- Pads one side of the wearer's upper back from an exoskeleton's metal frame. Two in each product, left and right, so 400 a year.
- Datum: the frame's centre line, and height above the floor.
- Behind it: the frame's liner, with a rail 59 to 66 mm out up to 1,367, which then widens outward.
- In front: a cushion, 80 x 108 mm with 24 mm corners, centred 56 mm out at 1,310. It must lie wholly on this part.
- Also in front: the lower end of the shoulder pad, 54 mm wide, centred 76 mm out. Its end slants by 15°, from 1,375 at the inner corner through 1,368 in the middle to 1,361 at the outer corner, and needs at least 10 mm of overlap.
- The frame is 140 mm wide either side at 1,284, but only 80 at 1,222.
- Pressed by the back and soaked with sweat and rain all day.

The part has to spread a narrow metal rail over the back and give cushion and shoulder pad one level bed. A sheet of foam 6 mm thick does this, and it is soft enough to follow the frame's slight bow.

The outline comes from what lies on it. It runs from 10 to about 113 mm out and from 1,240 to 1,394, so the cushion rests on it entirely, and the top edge slants with the shoulder pad's end and passes about 18 mm under it. The lower outer corner is cut off at a slant, along the frame's own waist, and stays just outside the cushion's round corner. All corners are rounded, so none lifts or peels.

Both faces of the foam are alike. Turned over, the same blank fits the other side, and one steel-rule die cuts all 400.

The model, in CadQuery:

```python
"""Back pad, drawn lying flat: x is the distance from the frame's centre line, y the height above the floor."""

import cadquery as cq

BACK_PAD = [(10, 1240, 8), (70, 1240, 20), (113, 1288, 20), (108, 1378, 8), (50, 1394, 6), (10, 1394, 8)]
BACK_PAD_T = 6

piece = cq.Workplane("XY").polyline([c[:2] for c in BACK_PAD]).close().extrude(BACK_PAD_T)

for u, v, r in BACK_PAD:
    corner = cq.selectors.NearestToPointSelector((u, v, BACK_PAD_T / 2))
    piece = piece.edges(corner).fillet(r)

result = piece
```
